- Middle tier of a splash-proof servo; 100,000 a year.
- Datum: case floor's centre, z up, y toward the output. Passes a 41 x 20.5 cut-out.
- Covers meet it at z 26.5 and 5.75, each over a 0.7 cord ring; the lower seam stays 0.2 open, as that cover's posts stop at z 6.75.
- Motor, y -9.25: 17 x 18 can, face z 20.8, 6 mm boss, M1.6 holes at x ±5; 3.5 mm pinion up to z 24.1.
- Gears on 1.5 mm pins: y -1.15, 13.9 across from z 22.75, pin from 21.3; y -9.85, 14.5 across from z 24.15, 6.6 hollow up to 27.35, pin from 25.3.
- Output, y 9.6: 6 mm bearing bore from z 27, 62 N sideways; 16.6 gear from z 26.05, 10.6 hollow below the bearing; 12 x 11 x 5 sensor below, 5 mm bush, 3 mm shaft, screw at y 1.5.
- Screws: 2 mm pass at (±7.2, ±17.2); 1.4 mm hold at (±7.65, 2.75), tips z 22.3.
- Board 17 x 15.2, y 7.2, underside z 6.85; 1 mm holes at (7.1, 3.2), (-7.1, 12.7).
- Lead grommet: +y end, 6.6 wide, up to z 9.

The gears only mesh well if motor, pins and bearing share one piece, so I mould a deck, z 21.2 to 22.5, into the tier itself. ABS shrinks little, and cores pull from both sides of the deck.

The second pin stands 0.6 mm from the motor's axis, right over the pinion. A tower of 3 mm radius bridges a 4.1 mm pinion room and leaves 0.8 mm of roof under the pin. Its side is cut away where the first gear passes. Pin seats are 1.49 mm, for a light press.

The bearing sits on a 5.98 mm hollow spigot, through which the sensor's shaft passes. Seven 1 mm ribs tie it to the wall against the 62 N, clear of the first gear.

The upper ring lies in a groove 0.84 wide and 0.52 deep, inboard of which all the screws pass. The small screws get about 3.4 mm of thread. Two pegs and four ledges locate the board one way only.

CAD program (CadQuery, mm):

```python
"""Middle body."""

from math import radians, tan
import cadquery as cq

case_w, case_l, corner_r = 20, 40, 0.8  # at the upper seam
wall, rib_t, wall_draft, boss_draft, edge_r, inside_r = 1.25, 1, 0.5, 1, 0.3, 0.4
lower_seam, upper_seam, seam_gap = 5.75, 26.5, 0.2  # the lower seam stands open by a hair, with the pale seal in it
side_wall = 1.45  # wide enough for the seals and snug round the motor
corner_x, corner_y, corner_boss_r, corner_post_r = 7.2, 17.2, 1.85, 2.15
case_screw_d = 2
waist_x = 7.65
waist_y = 2.75
ear_z = 36.3
top_screw_d = 1.4
top_screw_l = 14
waist_boss_r = 1.4
cheek_t = 1.3
pot_screw_l = 5
motor_screw_d = 1.6
screw_play = 0.2
pilot = 0.8
tip_room = 0.6
groove_w = 0.84
groove_h = 0.52
groove_corner_r = 2.1
upper_inset, lower_inset = 1.2, 1.12  # from the case's side to the wall that each ring lies round
lip_t, lip_h, lip_play, seat_play, lead_in = 1, 0.9, 0.05, 0.1, 0.3  # the body's lips locate the top cover
base_lip_h = 1.2
stage_1 = dict(module=0.3, pinion=9, wheel=45, wheel_shift=-0.4, addendum=1)  # contact ratio 1.39
stage_2 = dict(module=0.3, pinion=11, wheel=47, wheel_shift=-0.35, addendum=1)  # contact ratio 1.47
stage_4 = dict(module=0.5, pinion=11, wheel=32, wheel_shift=-0.3, addendum=0.9)  # short, steep teeth bear a stall; contact ratio 1.22


def centres(stage):
    return stage["module"] * (stage["pinion"] + stage["wheel"]) / 2


output_y = 9.6
middle_y = output_y - centres(stage_4)
second_y = middle_y - centres(stage_2)
motor_y = middle_y - centres(stage_1)
deck_z, deck_t = 22.5, 1.3
hair = 0.05
gear_room = 0.25
gear_gap = 0.3
first_face = 1.1
first_z = deck_z + gear_room
second_z = first_z + first_face + gear_gap
hat_deep = 3.2
pin_seat = 1.49
middle_pin_z = 21.3
second_pin_z = 25.3
pin_boss_r = 1.7
tower_r, tower_z, pinion_room_d, pinion_room_z = 3, 25.5, 4.1, 24.5
output_room = 0.3
collar_d, spigot_bore, spigot_h = 7, 3.6, 2.4
braces, brace_pitch, brace_z, brace_blend_r = 7, 44, 25.6, 3  # ribs fan out from the spigot, clear of the first gear
shaft_d = 6
lower_bearing_z = 27
bearing_d = 10
bearing_play = 0.02
motor_d = 17
motor_z = 20.8
motor_boss_d = 6
motor_boss_h = 0.8
motor_screw_x = 5
motor_play = 0.15
motor_pilot_play = 0.02
pot_d = 12
pot_w = 11
pot_h = 5
pot_bush_d = 5
pot_bush_h = 3
pot_lug_y = -8.1
pot_lug_t = 0.8
board_t = 1
board_y = 7.2
board_play = 0.1
ledge_x, ledge_t, ledge_ys = 7.55, 1.2, (-4, 5.5)  # from the board's middle
peg_x, peg_hole_d, peg_grip, peg_rib_t = 7.1, 1, 0.08, 1.6  # the board is pressed on two pegs, which it fits one way only
exit_w = 6.6
exit_z = 9
slope = tan(radians(wall_draft))
body_grow = (upper_seam - lower_seam) * slope
rim_z = lower_seam - seam_gap
lower_floor, upper_floor, base_top = rim_z + groove_h, upper_seam - groove_h, rim_z + base_lip_h
board_z = base_top + board_play
deck_under = deck_z - deck_t
tower_top = second_z + hat_deep - hair
spigot_top = lower_bearing_z + spigot_h
pegs = [(side * peg_x, board_y + y) for side, y in zip((1, -1), ledge_ys)]
corners = [(sx * corner_x, sy * corner_y) for sx in (1, -1) for sy in (1, -1)]
waist = [(waist_x, waist_y), (-waist_x, waist_y)]
motor_screws = [(motor_screw_x, motor_y), (-motor_screw_x, motor_y)]


def level(z):
    return cq.Workplane("XY", origin=(0, 0, z))


def rounded_plan(inset, z, r):
    width, length = case_w - 2 * inset, case_l - 2 * inset
    return level(z).rect(width - 2 * r, length - 2 * r).offset2D(r)


def outline(inset, z, least_r=0.5):
    """The case's plan at height z, set in from the upper seam's."""
    return rounded_plan(inset, z, max(corner_r - inset, least_r))


def seam_line(inset, z):
    """A plan along the seams' grooves, round the outside of the corner screws."""
    return rounded_plan(inset, z, groove_corner_r + upper_inset - inset)


def post(r, z0, z1, taper=wall_draft, at=((0, 0),)):
    """A round boss or core pin of radius r at z0, slimmer toward z1."""
    end_r = r - abs(z1 - z0) * tan(radians(taper))
    pin = (
        cq.Workplane("XZ")
        .polyline([(0, z0), (r, z0), (end_r, z1), (0, z1)])
        .close()
        .revolve(360, (0, 0, 0), (0, 1, 0))
        .val()
    )
    return cq.Workplane("XY").pushPoints(list(at)).eachpoint(lambda loc: pin.moved(loc))


def mouth(r, z, way, size=lead_in, at=((0, 0),)):
    """The lead-in of a hole that runs up (1) or down (-1) from z."""
    return post(r + size, z, z + way * (size + 0.05), 45, at)


def corner_posts(r, z):
    """The four screw posts in plan, each joined fully to its corner."""
    middles = [(x * (1 + 1 / corner_x), y * (1 + 1 / corner_y)) for x, y in corners]
    return level(z).pushPoints(middles).rect(2, 2).offset2D(r)


def wheel_tip_r(stage):
    return stage["module"] * (stage["wheel"] / 2 + stage["addendum"] + stage["wheel_shift"])


def lips():
    """They stand inside the top cover's walls and between its corner posts, clear of its cheeks and the output gear."""
    inset = side_wall + lip_play
    side_x, end_y = (size / 2 - inset - lip_t / 2 for size in (case_w, case_l))
    post_x, post_y = (at - corner_boss_r - lip_play for at in (corner_x, corner_y))
    cheek_y = waist_y - (top_screw_d + screw_play) / 2 - cheek_t - gear_room
    sides = (
        level(upper_seam)
        .center(0, (cheek_y - post_y + gear_room) / 2)
        .rarray(2 * side_x, 1, 2, 1)
        .rect(lip_t, cheek_y + post_y - gear_room)
        .extrude(lip_h, taper=wall_draft)
    )
    ends = (
        level(upper_seam)
        .rarray(2 * (post_x - lip_t), 2 * end_y, 2, 2)
        .rect(2 * lip_t, lip_t)
        .extrude(lip_h, taper=wall_draft)
    )
    return sides.union(ends).faces(">Z").edges().chamfer(lead_in)


def board_ribs(z):
    """The four ribs on whose lower ends the board's edges bear, in plan."""
    middles = [(side * (ledge_x + rib_t), board_y + y) for side in (1, -1) for y in ledge_ys]
    return level(z).pushPoints(middles).rect(2 * rib_t, ledge_t)


def motor_bay():
    """The room under the deck, with its posts, seats and ledges left standing."""
    height = deck_under - lower_seam
    room = (
        outline(side_wall - body_grow, lower_seam)
        .extrude(height, taper=wall_draft)
        .faces(">Z")
        .edges()
        .fillet(edge_r)
        .cut(corner_posts(corner_post_r + height * slope, deck_under).extrude(-height, taper=wall_draft))
    )
    # Motor seat: a snug pocket between the posts, a pilot ring and two screw pads.
    pad_w = 2 * pin_boss_r + 0.4
    pads = (
        level(deck_under)
        .center(0, motor_y)
        .slot2D(2 * motor_screw_x + pad_w, pad_w)
        .extrude(motor_z - deck_under, taper=wall_draft)
    )
    room = (
        room.union(post((motor_d + motor_play) / 2 + height * slope, lower_seam, deck_under, at=[(0, motor_y)]))
        .cut(post(motor_boss_d / 2 + wall, deck_under, motor_z, at=[(0, motor_y)]))
        .cut(pads)
        .cut(post(pin_boss_r, deck_under, motor_z, at=[(0, middle_y)]))
        .cut(post(waist_boss_r + 0.1, deck_under, ear_z - top_screw_l - tip_room - rib_t, at=waist))
    )
    # Cross wall beside the motor, and the potentiometer's cheeks and screw boss.
    cross_wall = (
        level(deck_under)
        .center(0, motor_y + motor_d / 2 + gear_room + rib_t / 2)
        .rect(case_w, rib_t)
        .extrude(-3, taper=wall_draft)
    )
    cheeks = (
        level(deck_under)
        .center(0, output_y)
        .rarray(pot_w + seat_play + rib_t, 1, 2, 1)
        .rect(rib_t, pot_d / 2)
        .extrude(-3, taper=wall_draft)
    )
    room = (
        room.cut(cross_wall)
        .cut(cheeks)
        .cut(post(corner_boss_r + 0.05, deck_under, deck_under - pot_h + pot_lug_t, at=[(0, output_y + pot_lug_y)]))
    )
    # Four ribs end in ledges for the board; two of them reach further in and carry its pegs.
    rib_h = deck_under - board_z - board_t
    peg_ribs = (
        level(deck_under)
        .pushPoints([(1.25 * x, y) for x, y in pegs])
        .slot2D(peg_x / 2 + peg_rib_t, peg_rib_t)
        .extrude(-rib_h, taper=wall_draft)
    )
    peg_r = (peg_hole_d + peg_grip) / 2
    return (
        room.cut(board_ribs(deck_under).extrude(-rib_h, taper=wall_draft))
        .cut(peg_ribs)
        .cut(post(peg_r, board_z + board_t, board_z + lead_in, 0, pegs))
        .cut(post(peg_r, board_z + lead_in, board_z, 30, pegs))
    )


def tower():
    """Bridges the motor pinion and carries the second pin; the first gear passes its open side."""
    gear_r = wheel_tip_r(stage_1) + gear_room + (tower_top - deck_z) * slope
    return (
        post(tower_r, deck_z, tower_z, at=[(0, second_y)])
        .union(post(pin_boss_r - 0.05, tower_z, tower_top, at=[(0, second_y)]))
        .cut(post(gear_r, tower_top, deck_z, at=[(0, middle_y)]))
    )


def brace():
    """A rib that holds the spigot upright against the tooth load. It runs to the wall under the output gear, and rises in the gear's hollow."""
    foot, reach = shaft_d / 2, wheel_tip_r(stage_4) + output_room + wall / 2
    side = (
        cq.Workplane("XZ")
        .polyline([
            (foot, deck_z),
            (reach, deck_z),
            (reach, brace_z),
            (bearing_d / 2, brace_z),
            (foot, lower_bearing_z - gear_room),
        ])
        .close()
        .extrude(rib_t, both=True)
        .edges(cq.selectors.NearestToPointSelector((bearing_d / 2, 0, brace_z)))
        .fillet(brace_blend_r)
    )
    return level(deck_z).rect(case_w, rib_t).extrude(lower_bearing_z - deck_z, taper=wall_draft).intersect(side)


def screw_way():
    """A case screw's hole through the body; it is narrowest at the top, beside the seal's groove."""
    return post((case_screw_d + screw_play) / 2 + body_grow, lower_seam, upper_seam, at=corners)


def make_middle_body():
    tray = (
        outline(side_wall + lip_play + lip_t, upper_seam)
        .extrude(deck_z - upper_seam, taper=wall_draft)
        .faces("<Z")
        .edges()
        .fillet(inside_r)
        .cut(corner_posts(corner_post_r, deck_z).extrude(upper_seam - deck_z, taper=wall_draft))
        .cut(post(waist_boss_r, deck_z, upper_seam, at=waist))
        .union(post(wheel_tip_r(stage_4) + output_room, upper_seam, deck_z, at=[(0, output_y)]))
    )
    body = (
        outline(-body_grow, lower_seam)
        .extrude(upper_seam - lower_seam, taper=wall_draft)
        .cut(motor_bay())
        .cut(tray)
    )
    # The upper ring's groove, whose inner wall parts it from all six screws.
    groove = (
        seam_line(upper_inset - groove_w, upper_floor)
        .extrude(groove_h)
        .cut(seam_line(upper_inset, upper_floor).extrude(groove_h))
    )
    body = body.cut(groove).union(lips())
    # The lower ring's rebate, and the socket on whose floor the bottom cover's posts stop.
    body = (
        body.cut(seam_line(lower_inset - groove_w, lower_seam).extrude(lower_floor - lower_seam))
        .cut(seam_line(lower_inset - lip_play, lower_seam).extrude(base_top - lower_seam))
        .union(tower())
        .union(post(pin_boss_r, deck_z, first_z - hair, at=[(0, middle_y)]))
    )
    # Hollow spigot: the lower bearing sits on it, the potentiometer's bush in it.
    output = [(0, output_y)]
    body = body.union(post(collar_d / 2 + hair, deck_z, lower_bearing_z, at=output))
    rib = brace()
    for i in range(braces):
        angle = 90 + brace_pitch * (i - (braces - 1) / 2)
        body = body.union(rib.rotate((0, 0, 0), (0, 0, 1), angle).translate((0, output_y, 0)))
    spigot = (
        post((shaft_d - bearing_play) / 2, lower_bearing_z, spigot_top, 0, output)
        .faces(">Z")
        .edges()
        .chamfer(lead_in)
    )
    bush_r = (pot_bush_d + seat_play) / 2
    body = (
        body.union(spigot)
        .cut(post(bush_r, deck_under, deck_under + pot_bush_h + gear_room, at=output))
        .cut(post(spigot_bore / 2, deck_under, spigot_top, at=output))
        .cut(mouth(bush_r, deck_under, 1, at=output))
    )
    motor = [(0, motor_y)]
    motor_pilot_r = (motor_boss_d + motor_pilot_play) / 2
    body = (
        body.cut(post(motor_pilot_r, motor_z, motor_z + motor_boss_h + seat_play, 0, motor))
        .cut(mouth(motor_pilot_r, motor_z, 1, at=motor))
        .cut(post(pinion_room_d / 2, motor_z, pinion_room_z, at=motor))
    )
    for y, floor, top in ((middle_y, middle_pin_z, first_z - hair), (second_y, second_pin_z, tower_top)):
        body = body.cut(post(pin_seat / 2, top, floor, 0, [(0, y)])).cut(mouth(pin_seat / 2, top, -1, 0.15, [(0, y)]))
    body = body.cut(post((motor_screw_d + screw_play) / 2, motor_z, deck_z, 0, motor_screws))
    # The top screws pass the groove in a clearance bore and form their thread below it.
    body = (
        body.cut(post((top_screw_d + screw_play) / 2, upper_seam, upper_floor - lead_in, 0, waist))
        .cut(post(pilot * top_screw_d / 2 + 0.02, upper_floor, ear_z - top_screw_l - tip_room, at=waist))
        .cut(mouth(pilot * top_screw_d / 2, upper_floor - lead_in, -1, 0.2, waist))
    )
    lug = [(0, output_y + pot_lug_y)]
    lug_z = deck_under - pot_h
    body = (
        body.cut(post(pilot * case_screw_d / 2 + 0.03, lug_z, lug_z + pot_screw_l + tip_room, at=lug))
        .cut(mouth(pilot * case_screw_d / 2, lug_z + pot_lug_t, 1, 0.2, lug))
        .cut(screw_way())
    )
    cable_exit = (
        level(lower_seam)
        .center(0, case_l / 2 - wall / 2)
        .rect(exit_w, 3 * wall)
        .extrude(exit_z - lower_seam, taper=boss_draft)
    )
    return body.cut(cable_exit)


result = make_middle_body()
```
